A ball launcher's hopper has folding walls, each of two panels. Design the upper panel of the front wall. Datum: its hinge axis; x runs along the folded panel, y across from the middle.

1. The lower panel has hinge eyes at y = ±66 to ±82, in which 3 mm pins turn. The pins, 30 mm long with a 13 mm knurl, must be fast in this part.
2. Folded, it lies under the lower panel, whose underside is 0.25 mm above the axis and which is 112 mm in half width. Its underside comes to rest on the folded rear wall, 4.25 mm below the axis.
3. Two posts stand at x = 147 to 157, y = ±54 to ±77. The panel should reach between them.
4. Open, it turns 180° and stops in line with the lower panel. On the way its tip swings over the folded side walls, 153 mm from the axis. Once up, these begin 23 mm inward of its face, but 37 mm from x = 91 on, and still more beyond x = 122; there they stand 140 mm from the middle. Narrow these corners near the top.
5. Full hopper: 0.15 N m at the hinge. Sun. 8,000 a year.

Height gives the hopper its volume, so the panel uses all the length there is: 151 mm, with a tongue that narrows to pass between the posts. It is 4 mm ASA, for the sun, and lies 0.5 mm under the lower panel when folded.

Two knuckles, 16 mm wide, sit just inside the lower panel's eyes. Their 3 mm holes grip the knurls, so the pins turn with this panel. A slide on each side of the mould cores them. Open, the end faces of the two panels meet and stop the turn.

Near the top, a wing leans out from each edge by 29° and runs 22 mm up its slope. Folded, the wings stand outside the lower panel. Open, they reach 16.5 mm inward, less than half of the 37 mm corner there, and narrow the way past them from about 44 to 25 mm. Their inner faces are sunk 0.8 mm within a rim, between two ribs.

Eighteen gaps, 4 mm wide, take out about 35 g; no ball passes them.

The part in build123d (millimetres):

```python
"""Front leaf: the upper panel, as it lies folded under the lower one, the flap.

The origin is on the flap's own hinge, at the posts. The brief's axis lies at x = 152, z = 8.25, and the brief's x is 152 less x here. z points up, toward the flap.
"""

import math
from build123d import *

DRAFT = 1
LEAD_IN = 0.4
FLAP_T, FLAP_GAP, HINGE_GAP = 4, 0.5, 0.5
PIN_D = {"end": 3, "side": 4, "leaf": 3}
EYE_PLAY = 0.25
SLEEVE_L = {"end": 12, "side": 7, "leaf": 7}
SLEEVE_SEAT = {kind: (d + 2.3, round(1.3 * SLEEVE_L[kind], 1)) for kind, d in PIN_D.items()}  # bore and depth of the seat for a rubber sleeve round a pin; this panel has none
KNUCKLE_R, KNUCKLE_Y, KNUCKLE_W = FLAP_T + FLAP_GAP / 2, 82, 16
SLAT_PITCH, SLAT_GAP = 11, 4
END_LENGTH = 152
SIDE_LENGTH = 160
POST_Y = (54, 77)
EAR_W = 4.4
FRONT_UNDER, REAR_UNDER, SIDE_UNDER = 8.5, 6.5, 3  # underside of each flap above its hinge
WING_Y, WING_T, WING_LEAN = 117, 3.6, 29
WING_RIM, WING_SINK, WING_RIBS = 1.8, 0.8, (1 / 3, 2 / 3)  # the inner face is sunk within a rim, between two ribs
FRONT_WING = [(7, 0), (20, 22, 3), (57, 22, 3), (69, 0)]  # (x, run up the wing)
LEAF_TIP = {"front": 1, "rear": 2}  # x; it swings over the folded side flaps
SIDE_HALF = 100
SIDE_KNUCKLE_W = 14


def polar(r, angle, centre=(0, 0)):
    return centre[0] + r * math.cos(math.radians(angle)), centre[1] + r * math.sin(math.radians(angle))


def box(u0, u1, v0, v1, r=0):
    return [(u0, v0, r), (u1, v0, r), (u1, v1, r), (u0, v1, r)]


def both_sides(half):
    """Corners given for +v, continued back along their mirror image."""
    return [*half, *((u, -v, *r) for u, v, *r in reversed(half))]


def inset(corners, by):
    """The same outline, further in."""
    at = [Vector(*c[:2]) for c in corners]
    turn = math.copysign(1, sum(a.cross(b).Z for a, b in zip(at, at[1:] + at[:1])))
    out = []
    for k, c in enumerate(corners):
        a, b = (at[k] - at[k - 1]).normalized(), (at[(k + 1) % len(at)] - at[k]).normalized()
        shift = Vector(-a.Y - b.Y, a.X + b.X) * (turn * by / (1 + a.dot(b)))
        r = c[2] if len(c) > 2 else 0
        out.append((at[k].X + shift.X, at[k].Y + shift.Y, r and max(r - by * turn * math.copysign(1, a.cross(b).Z), 0.3)))
    return out


def outline(corners, plane=Plane.XY):
    """A face through corners (u, v) or (u, v, radius)."""
    at, runs = [Vector(*c[:2]) for c in corners], []
    for k, c in enumerate(corners):
        a, b = (at[k - 1] - at[k]).normalized(), (at[(k + 1) % len(at)] - at[k]).normalized()
        r, half = c[2] if len(c) > 2 else 0, math.radians(a.get_angle(b)) / 2
        runs.append([at[k] + a * (r / math.tan(half)), at[k] + (a + b).normalized() * (r / math.sin(half) - r), at[k] + b * (r / math.tan(half))] if r else [at[k]])
    edges = []
    for run, after in zip(runs, runs[1:] + runs[:1]):
        edges += [Edge.make_three_point_arc(*run)] if len(run) > 1 else []
        edges += [Edge.make_line(run[-1], after[0])] if (after[0] - run[-1]).length > 1e-6 else []
    return Face(Wire(edges)).moved(plane.location)


def prism(corners, plane, depth, draft=0.0):
    """The outline extruded along the plane's normal, narrowing by the draft."""
    if not draft:
        return Solid.extrude(outline(corners, plane), plane.z_dir * depth)
    far = outline(inset(corners, abs(depth) * math.tan(math.radians(draft))), plane.offset(depth))
    return Solid.make_loft([outline(corners, plane).outer_wire(), far.outer_wire()], ruled=True)


def post(at, way, d, length, draft=0.0):
    """A boss, pin or hole that starts at d across and narrows by the draft."""
    plane = Plane(at, z_dir=way)
    return Solid.make_cone(d / 2, d / 2 - length * math.tan(math.radians(draft)), length, plane) if draft else Solid.make_cylinder(d / 2, length, plane)


def eye(mouth, out, d, length, reach=0.5, draft=0.0):
    """A level hole with a lead-in: it runs in from its mouth, and is cleared for reach outside. With draft, d holds halfway along."""
    taper = length / 2 * math.tan(math.radians(draft))
    return turned([(0, -length), (d / 2 - taper, -length), (d / 2 + taper, -LEAD_IN), (d / 2 + LEAD_IN, 0), (d / 2 + LEAD_IN, reach), (0, reach)], Plane(mouth, x_dir=Vector(out).cross(Vector(UP)), z_dir=out))


def turned(profile, plane=Plane.XY):
    """Corners (r, z) revolved about the plane's normal."""
    return Solid.revolve(outline(profile, Plane.XZ), 360, Axis.Z).moved(plane.location)


def level(z):
    return Plane.XY.offset(z)


UP = (0, 0, 1)
RIGHT = (0, 1, 0)
AFT = (1, 0, 0)
CUT = Mode.SUBTRACT
LEAF_PIN_Z = {name: under - FLAP_GAP / 2 for name, under in (("front", FRONT_UNDER), ("rear", REAR_UNDER), ("side", SIDE_UNDER))}
EAR_Y = POST_Y[1] + HINGE_GAP


def sleeved_eye(kind, mouth, out, length, reach):
    """A running eye, with the seat for its sleeve at the mouth."""
    return eye(mouth, out, PIN_D[kind] + EYE_PLAY, length) + eye(mouth, out, *SLEEVE_SEAT[kind], reach)


def root_eye(length, way, reach=0.5):
    """The eye at one side of a flap's root."""
    if length == SIDE_LENGTH:
        return sleeved_eye("side", (0, way * (SIDE_HALF - 0.1), 0), (0, way, 0), SIDE_KNUCKLE_W + 0.2, reach)
    return eye((0, way * (EAR_Y + EAR_W - 0.1), 0), (0, way, 0), PIN_D["end"], EAR_W + 0.2, reach)


def leaf_eye(length, z, way, on_flap, reach=0.5):
    """The eye in one knuckle at the far end of a flap, or of its leaf."""
    if on_flap:
        return sleeved_eye("leaf", (length, way * KNUCKLE_Y, z), (0, way, 0), KNUCKLE_W + 0.1, reach)
    return eye((length, way * (KNUCKLE_Y - KNUCKLE_W - HINGE_GAP), z), (0, way, 0), PIN_D["leaf"], KNUCKLE_W + 0.1, reach)


def leaf_hinge(length, z, on_flap):
    """Knuckles to add and reliefs to cut at the far end of a flap, or of its leaf, and all its eyes."""
    outer, inner = (KNUCKLE_Y - KNUCKLE_W, KNUCKLE_Y), (KNUCKLE_Y - 2 * KNUCKLE_W - HINGE_GAP, KNUCKLE_Y - KNUCKLE_W - HINGE_GAP)
    own, other = (outer, inner) if on_flap else (inner, (outer[0], outer[1] + 45))
    knuckles, reliefs, eyes = [], [], []
    for way in (-1, 1):
        (a, b), (c, d) = sorted(way * y for y in own), sorted(way * y for y in other)
        knuckles.append(post((length, a, z), RIGHT, 2 * KNUCKLE_R, b - a))
        reliefs.append(prism(box(length - KNUCKLE_R - 0.5, length + 6, c - HINGE_GAP, d + HINGE_GAP), level(z - 6), 6 + KNUCKLE_R + 0.5))
        reliefs += [prism(box(length - 3.3, length + 3.3, *sorted((way * KNUCKLE_Y, way * WING_Y))), level(z - 3.3), 12)] * on_flap  # the way in for pin and sleeve
        eyes += [leaf_eye(length, z, way, on_flap)] + [root_eye(length, way)] * on_flap
    return knuckles, reliefs, eyes


def slats(x0, x1, half, z):
    """The gaps between a wall's slats."""
    count = int(2 * half / SLAT_PITCH) + 1
    return [prism(box(x0, x1, y - SLAT_GAP / 2, y + SLAT_GAP / 2, 1.6), level(z + FLAP_T), -FLAP_T, 2) for y in ((k - (count - 1) / 2) * SLAT_PITCH for k in range(count))]


name = "front"
wing = FRONT_WING

z, (x0, _), (x1, _) = LEAF_PIN_Z[name] - KNUCKLE_R, wing[0], wing[-1]
knuckles, reliefs, eyes = leaf_hinge(END_LENGTH, LEAF_PIN_Z[name], False)
shape = both_sides([(END_LENGTH, 90, 0), (128, WING_Y - 4, 8), (x1 + 3, WING_Y - 4), (x1 - 2, WING_Y + 0.2), (x0 + 2, WING_Y + 0.2), (x0 + 1, 92, 6), (8, POST_Y[0] - 3, 2), (LEAF_TIP[name], POST_Y[0] - 8, 2)])
up, out = polar(1, WING_LEAN)
slope = Plane((0, WING_Y, z), x_dir=AFT, z_dir=(0, -up, out))
with BuildPart() as fin:
    add(prism(wing, slope, WING_T, 8))
    add(prism(inset(wing, WING_RIM), slope.offset(WING_T), -WING_SINK, 64), mode=CUT)
    for k in WING_RIBS:
        foot, head = (a[0] + (b[0] - a[0]) * k for a, b in ((wing[0], wing[3]), (wing[1], wing[2])))
        add(prism([(foot - 1, 1), (foot + 1, 1), (head + 1, wing[1][1] - 1), (head - 1, wing[1][1] - 1)], slope.offset(WING_T - WING_SINK), WING_SINK, 25))
with BuildPart() as leaf:
    add(prism(shape, level(z + FLAP_T), -FLAP_T, DRAFT))
    add(slats(18, END_LENGTH - 14, 94, z), mode=CUT)
    add([fin.part, fin.part.mirror(Plane.XZ), *knuckles])
    add(reliefs + eyes, mode=CUT)

result = leaf.part
```
